A pump lever lifts its plunger through this link, which takes up to 400 N in tension and rocks about 3 degrees. At the top it hangs on a 9.5 mm bolt in a slot 7 mm wide, between cheeks of 13 mm radius. At the bottom it joins a boss with a 3/8-16 thread 24 mm deep, whose top face is 186.5 mm below the bolt, and a 5.6 mm jam nut locks it there. The fitter must be able to change that distance by 2 mm either way. On its way down it passes through a slot 14 mm wide and 42 mm long, whose length lies square to the bolt; at assembly the link's top end goes through it too. It is splashed at every stroke; 4,000 a year.

A plain bar is enough for 400 N, and at 9.5 mm diameter it takes the boss's thread without any turning down. I use S355 with black zinc plating against the splashing.

The top is flattened to 3.8 × 18.7 mm. That keeps the bar's 71 mm² of section and leaves about 1.6 mm on each side in the 7 mm slot. A 9.7 mm hole turns freely on the bolt. Beside it (18.7 − 9.7) × 3.8 = 34 mm² remains, which sees 12 MPa.

From the hole to the foot is 205 mm, so 18.5 mm enters the boss. This leaves 5.5 mm of thread below it for screwing further in. The rod's own thread is 30 mm long: above the boss, 11.5 mm stays free for the jam nut and the 2 mm of adjustment.

CAD program (CadQuery, mm):

```python
"""Rod."""

import cadquery as cq

IN = 25.4
BOLT = 3 / 8 * IN
PIN_HOLE = 9.7
ROD_D = BOLT
ROD_L = 205
EYE_END = 11
FLAT_L = 23

thick, wide, neck = 0.4 * ROD_D, 1.96 * ROD_D, EYE_END - FLAT_L
taper = (
    cq.Workplane("XY", origin=(0, 0, neck))
    .rect(wide, thick)
    .workplane(offset=-1.2 * ROD_D)
    .circle(ROD_D / 2)
    .loft()
)
flat = cq.Workplane("XY", origin=(0, 0, neck)).rect(wide, thick).extrude(FLAT_L)
shank = (
    cq.Workplane("XY", origin=(0, 0, neck - 1.2 * ROD_D))
    .circle(ROD_D / 2)
    .extrude(-ROD_L - neck + 1.2 * ROD_D)
)
pin_hole = cq.Workplane("XZ").circle(PIN_HOLE / 2).extrude(ROD_D, both=True)

result = taper.union(flat).union(shank).cut(pin_hole)
```
